Under a robot's ABS deck hang two square bars that carry the inner ends of its drive, and this spacer sets the distance from deck to bar. The deck's underside lies 38.6 mm above the bar's flat top, which is 8 mm wide, and an M4 screw, tightened to 300 N, runs from the deck through the spacer into the bar. Wheel loads and motor torque add up to 115 N along it in either direction. The yearly need is 80.

The screw carries the pull and the spacer the push, so a plain tube is enough. It is turned from 6061-T6 bar, drilled through and faced to 38.6 mm. The faced length matters most, because four of them together keep the deck level over the bars.

The outside diameter of 7.5 mm is nearly the full width of the 8 mm bar without standing over its edges. The 4.3 mm bore guides the M4 screw with little play, so the tube stays centred on the bar.

The weak partner is the deck. After the 0.4 mm outer chamfer and the 0.3 mm lead-in at the bore, the end face is a ring from 4.9 to 6.7 mm, or 16 mm². Clamp and load together are 415 N, which presses on the plastic with 25 MPa. That is about half of what ABS bears before it yields, so the screw shouldn't be tightened much further. The tube itself has 30 mm² of section and is lightly loaded.

CAD program (CadQuery, mm):

```python
"""Motor hanger."""

import cadquery as cq

LEAD_IN = 0.4
AXLE_Z = 50.8
CROSS_W = 8
STANDOFF_D, STANDOFF_BORE, STANDOFF_EDGE = 7.5, 4.3, 0.3
DECK_Z = 93.4

CROSS_TOP = AXLE_Z + CROSS_W / 2
MOTOR_HANGER = DECK_Z - CROSS_TOP

result = (
    cq.Workplane("XY")
    .circle(STANDOFF_D / 2)
    .extrude(MOTOR_HANGER)
    .edges("%CIRCLE")
    .chamfer(LEAD_IN)
    .faces(">Z")
    .workplane()
    .hole(STANDOFF_BORE)
    .edges("%CIRCLE")
    .edges(cq.selectors.RadiusNthSelector(0))
    .chamfer(STANDOFF_EDGE)
)
```
